Customers' hoses and leads pass through a robot's elbow into its forearm, and this part keeps their way clear, at least 55 mm wide, and apart from the motor cables that lie just outside it. Measured forward from the elbow's rear face, it runs through a rubber wiper for 60 mm at 0 to 6 mm, which stands still while the part turns ±200° with the forearm at up to 420°/s, then through bores of 60.6 mm from 38 to 109 mm and 60.2 mm from there to 220 mm, and ends in a plastic socket of 60.2 mm from 254 to 271 mm, with an O-ring at 260 mm. It is slid in last from the rear, and a 4 mm dog point from below at 210 mm, reaching 1.5 mm inside the 60 mm surface, must hold it; 120 a year, no load but friction.

Nothing but friction loads this pipe, so a drawn 6061 tube, sawn to length, does the job.

The outside is 60 mm for wiper and O-ring, and slides through the 60.2 mm bores if the tube is true. Drawn tube of this size may measure 0.25 mm over at its widest, which would jam, so only lengths that pass through a 60.1 mm ring gauge are used. The wall is 1.5 mm, exactly the reach of the dog point. The screw therefore locks the pipe without standing into the passage, which stays 57 mm wide.

The length is 272 mm. The rear end stands 3 mm out of the elbow, so that the wiper always has a full track. The front end stops 2 mm short of the socket's floor, which leaves the plastic room to grow. One 4.1 mm hole, 213 mm from the rear end, takes the dog.

The wiper rubs at up to 0.22 m/s with weld dust about, so wear of the bare tube there is to be tested. Its edges are broken to spare the O-ring and the customers' hoses.

The model, in build123d:

```python
"""J4 pipe. Slid in from the rear, after the cables, until its hole stands over the lock screw.

Drawn along z, which points forward, with y up; the elbow's rear face lies on z = 232."""

from typing import NamedTuple
from build123d import *

FRONT = (1, 0, 0)
LEFT = (0, 1, 0)
RIGHT = (0, -1, 0)
UP = (0, 0, 1)
ORIGIN = (0, 0, 0)
LEAD = 0.5  # lead-in chamfer of seats and spigots
SEAL_LEAD = (2.25, 6)  # radial rise and length of the cone over which a buried lip seal goes on, DIN 3760
PITCH = {3: 0.5, 4: 0.7, 5: 0.8, 6: 1, 8: 1.25, 10: 1.5, 12: 1.75, 16: 2}


def facing(way, point=ORIGIN):
    """The plane through a point that looks along a way."""
    return Plane(point, x_dir=LEFT if abs(way[0]) > 0.7 else FRONT, z_dir=way)


def at(point, way=UP, turn=0):
    return facing(way, point).location * Rot(0, 0, turn)


class Holes(NamedTuple):
    """Like holes, drilled against "way" from their mouths. sink: depth of a counterbore or spot face; above: metal that may stand over the mouth."""
    mouths: list
    way: tuple
    d: float
    depth: float
    thread: int = 0
    blind: bool = False
    sink_d: float = 0
    sink: float = 0
    above: float = 0
    fine: float = 0

    def pitch(self):
        return self.fine or PITCH.get(self.thread, 0)

    def seats(self, lift=0):
        return [at(p, self.way) * Pos(0, 0, lift - self.sink) for p in self.mouths]

    def drilled(self):
        """Depth of the drill's full diameter."""
        return self.depth + (3 * self.pitch() if self.blind else 0)


def half_section(points):
    return Face(Wire.make_polygon([(r, 0, z) for r, z in points]))


def drill(*patterns):
    """Cuts holes into the part that is being built; blind ones end in the drill's point."""
    for holes in patterns:
        r, top = holes.d / 2, holes.above + 0.01
        mouth = [(holes.sink_d / 2, top), (holes.sink_d / 2, -holes.sink), (r, -holes.sink)] if holes.sink_d else [(r, top)]
        core = (holes.d - holes.pitch()) / 2
        pilot = [(core, -holes.depth), (core, -holes.drilled())] if holes.thread and holes.blind else []
        tip = -holes.drilled() - (0.6 * core if holes.blind else 0)
        cutter = Solid.revolve(half_section([(0, top), *mouth, (r, -holes.depth), *pilot, (0, tip)]), 360, Axis.Z)
        with Locations(*[at(p, holes.way) for p in holes.mouths]):
            add(cutter, mode=Mode.SUBTRACT)


class Steps(NamedTuple):
    """A turned piece from z = start: its outside and its bore as (diameter, up to z); a bore of 0 is solid. seal_end: -1 or 1 if a lip seal goes on over its start or its end."""
    start: float
    outside: list
    inside: list = ()
    seal_end: int = 0

    def side(self, steps, sign):
        """One side's points with rising z, its outer corners chamfered."""
        points, z0 = [], self.start
        for k, (d, z1) in enumerate(steps):
            for z, other, inward in ((z0, k - 1, 1), (z1, k + 1, -1)):
                rise = sign * (d - steps[other][0]) / 2 if 0 <= other < len(steps) else LEAD * 4
                edge = min(LEAD, rise / 2) if d and rise > 0 else 0
                ramp = [(d / 2, z + inward * LEAD)] * (0 < edge < 0.05)  # up to a press fit
                if sign > 0 and inward == -self.seal_end and not 0 <= other < len(steps):
                    ramp = [(d / 2 - SEAL_LEAD[0], z), (d / 2, z + inward * SEAL_LEAD[1])][::inward]
                points += ramp or ([(d / 2 - sign * edge, z), (d / 2, z + inward * edge)][::inward] if edge else [(d / 2, z)])
            z0 = z1
        return points

    def profile(self):
        inside = self.inside or [(0, self.outside[-1][1])]
        return half_section(self.side(self.outside, 1) + self.side(inside, -1)[::-1])


DOG = (4, 1.5)
BARREL_REAR = 232
PASSAGE = 57
PIPE_D = 60
PIPE_X = BARREL_REAR - 3
PIPE_SEAT = 15
PIPE_LOCK_X = 442
LINER_X = 486
PIPE_LOCK_HOLE = Holes([(0, -PIPE_D / 2, PIPE_LOCK_X)], RIGHT, DOG[0] + 0.1, 3)
J4_PIPE = Steps(PIPE_X, [(PIPE_D, LINER_X + PIPE_SEAT)], [(PASSAGE, LINER_X + PIPE_SEAT)])

with BuildPart() as pipe:
    revolve(J4_PIPE.profile(), Axis.Z)
    drill(PIPE_LOCK_HOLE)

result = pipe.part
```
